- Upper half of a clip-on camera's housing under a quadcopter. The camera weighs about 7 g and comes off by hand, without tools.
- Datum: the belly's underside, z 0; y toward the tail from the craft's centre. The belly is 0.9 mm thick.
- Belly slots, rear edges at: (0, -20), 7.2 mm wide; (±6.6, 3), 3.6 mm wide. Each is 3.7 mm long.
- Belly hole for a lock: 5.8 mm wide, y 8.6 to 11.4.
- Sprue pad under the belly at (0, 15.4): 3.6 mm across, down to z -0.9.
- Battery: a soft pouch cell over the two rear slots, underside at z 2.1.
- Lower half: joint at z -5.5; two ST1.4 screws from below at (±8.5, -4).
- Circuit board: 22 x 32 mm, top at z -7, centred at y -8.5, clamped at those screws.
- Lens: 7 mm barrel on the joint plane, facing forward through the front wall at y -32.5.
- Three 0.6 mm wires leave through the side wall at x -17, y 0.
- Must stay on in a 1 m fall. 100,000 a year; no loose parts.

The camera must lock by itself and come off with a finger, so the fastening is moulded into the housing. Polypropylene suits it because the lock bends at every removal.

Three hooks enter the belly's slots, and the camera slides back 2.2 mm until their toes lie over the skin with 0.1 mm to spare. Windows under the toes let the mould's core form them without a slide.

A tongue, 5.4 mm wide and 1.2 mm thick, carries a barb 0.7 mm high. The barb's square face stops the camera from sliding forward, so a knock cannot cam it open. With 12.8 mm of free length the tongue strains by 3 x 1.2 x 0.7 / (2 x 12.8²) = 0.8%. Its tail drops to a tab for the fingernail, 1.4 mm below the belly's sprue pad.

The walls are about 0.8 mm. Two bosses press the board down at the screws. Half of the lens hole and a shallow notch for the wires lie on the joint, so both leave the mould freely.

CAD program (FreeCAD, mm):

```python
"""Camera top, drawn at its height in the craft: the belly's underside, z 0 in the brief, is z 40 here; x and y are the same."""

import math
import FreeCAD as App
import Part
from FreeCAD import Vector

WALL, THIN_WALL = 0.9, 0.78  # in ABS and in PP; each ..._ROOM is the inside of the skin listed before it
DRAFT = 0.6  # on bosses, ribs and bores
SLOPE = math.tan(math.radians(DRAFT))
BELLY = 40
CAMERA_NOSE, CAMERA_TAIL, LENS_HEIGHT = -32.5, 14.5, 34.5
CAMERA_HALF, CAMERA_CORNER = 17, 13
CAMERA_TOP = [(LENS_HEIGHT, 0), (37.5, 0.95), (BELLY, 2.6)]  # height, set-in
CAMERA_TOP_ROOM = [(LENS_HEIGHT - 0.6, -0.05), (37.3, 0.95), (BELLY - THIN_WALL, 2.15)]
LENS_D = 7
CAMERA_SCREWS, MODULE_HEIGHT, MODULE_T = [(-8.5, -4), (8.5, -4)], 32.2, 0.8
HOOKS, HOOK_TOE = [(0, -20, 7), (-6.6, 3, 3.4), (6.6, 3, 3.4)], 2.2  # slide clip: x, y and width of each hook
CATCH_ROOT, CATCH_Y, CATCH_TAB, CATCH_W, CATCH_T, CATCH_BARB = -4, 8.8, 18, 5.4, 1.2, 0.7  # square catch on a tongue, whose tab is pulled down to free it
CATCH_KNEE, CATCH_TAB_HEIGHT = CATCH_Y + 2.6, LENS_HEIGHT + 2
CAMERA_LEAD_Y, LEAD_NOTCH = 0, (3.6, 0.6)  # the wires leave by a notch in the seam at -x, as deep as they are thick, which does not squeeze them
PILOT = 1.1
BOSS_D = 3.1
PLAY = 0.2  # of moulded pegs, pilots and slots


def rounded_rectangle(half, y0, y1, radius, z):
    """A level outline with rounded corners, symmetric about x 0."""
    x = half - radius
    centres = [(x, y1 - radius), (-x, y1 - radius), (-x, y0 + radius), (x, y0 + radius)]
    arcs = [Part.makeCircle(radius, Vector(cx, cy, z), Vector(0, 0, 1), 90 * i, 90 * (i + 1))
            for i, (cx, cy) in enumerate(centres)]
    edges = []
    for arc, following in zip(arcs, arcs[1:] + arcs[:1]):
        edges += [arc, Part.makeLine(arc.Vertexes[-1].Point, following.Vertexes[0].Point)]
    return Part.Wire(edges)


def camera_body(levels, inset=0):
    """Half of the camera's housing as a full solid."""
    outlines = []
    for z, by in levels:
        d = by + inset
        outlines.append(rounded_rectangle(CAMERA_HALF - d, CAMERA_NOSE + d, CAMERA_TAIL - d, CAMERA_CORNER - d, z))
    return Part.makeLoft(outlines, True, False, False, 8)


def post(d, end, root):
    """An upright boss, d across at its free lower end and wider toward its root."""
    height = root - end
    return Part.makeCone(d / 2, d / 2 + SLOPE * height, height, Vector(0, 0, end))


def rib(xs, ys, end, root):
    """An upright rib or core, over xs and ys at its free end and wider toward its root."""
    (x0, x1), (y0, y1) = xs, ys
    outlines = []
    for z, g in ((end, 0), (root, SLOPE * abs(root - end))):
        corners = [(x0 - g, y0 - g), (x1 + g, y0 - g), (x1 + g, y1 + g), (x0 - g, y1 + g), (x0 - g, y0 - g)]
        outlines.append(Part.makePolygon([Vector(x, y, z) for x, y in corners]))
    return Part.makeLoft(outlines, True, True)


def span(middle, size):
    return middle - size / 2, middle + size / 2


def across(points, xs):
    """A prism along x between xs, from its outline in y and z."""
    outline = Part.makePolygon([Vector(xs[0], y, z) for y, z in points + points[:1]])
    return Part.Face(outline).extrude(Vector(xs[1] - xs[0], 0, 0))


def centred_box(length, width, height, centre):
    return Part.makeBox(length, width, height, centre - Vector(length / 2, width / 2, height / 2))


def make_camera_top():
    toe, under, knee, tab = BELLY + WALL + 0.1, BELLY - CATCH_T, CATCH_KNEE, CATCH_TAB_HEIGHT
    top = camera_body(CAMERA_TOP).cut(camera_body(CAMERA_TOP_ROOM, THIN_WALL))

    boss = post(BOSS_D, MODULE_HEIGHT + MODULE_T, BELLY - 0.5)
    for x, y in CAMERA_SCREWS:
        top = top.fuse(boss.translated(Vector(x, y, 0)))
        top = top.cut(Part.makeCylinder(PILOT / 2, BELLY - 2 - MODULE_HEIGHT, Vector(x, y, MODULE_HEIGHT)))
    top = top.cut(Part.makeCylinder((LENS_D + PLAY) / 2, 5.5, Vector(0, CAMERA_NOSE + 4.5, LENS_HEIGHT), Vector(0, -1, 0)))

    for x, y, width in HOOKS:
        top = top.fuse(across([(y - 1.2, BELLY - 0.5), (y, BELLY - 0.5), (y, toe), (y + HOOK_TOE - 0.6, toe), (y + HOOK_TOE, toe + 0.25),
                               (y + HOOK_TOE, toe + WALL), (y - 1.2, toe + WALL)], span(x, width)))
        # the core forms the toe through this window
        top = top.cut(centred_box(width + 0.4, HOOK_TOE + 0.3, 2.6, Vector(x, y + HOOK_TOE / 2 + 0.15, BELLY - 1)))

    top = top.cut(rib(span(0, CATCH_W + 2), (CATCH_ROOT, CAMERA_TAIL + 1), LENS_HEIGHT - 1, BELLY + 1))
    tongue = [(CATCH_ROOT - 2.5, BELLY - 0.5), (CATCH_ROOT - 1, under), (knee - 0.5, under), (knee + 2, tab), (CATCH_TAB, tab), (CATCH_TAB, tab + CATCH_T), (knee + 2.5, tab + CATCH_T),
              (knee, BELLY), (CATCH_Y + 0.7, BELLY + CATCH_BARB), (CATCH_Y, BELLY + CATCH_BARB), (CATCH_Y, BELLY), (CATCH_ROOT - 2.5, BELLY)]
    top = top.fuse(across(tongue, span(0, CATCH_W)))

    top = top.cut(centred_box(4, LEAD_NOTCH[0], 2 * LEAD_NOTCH[1], Vector(-CAMERA_HALF, CAMERA_LEAD_Y, LENS_HEIGHT)))
    return top.removeSplitter()


result = make_camera_top()
Part.show(result)
```
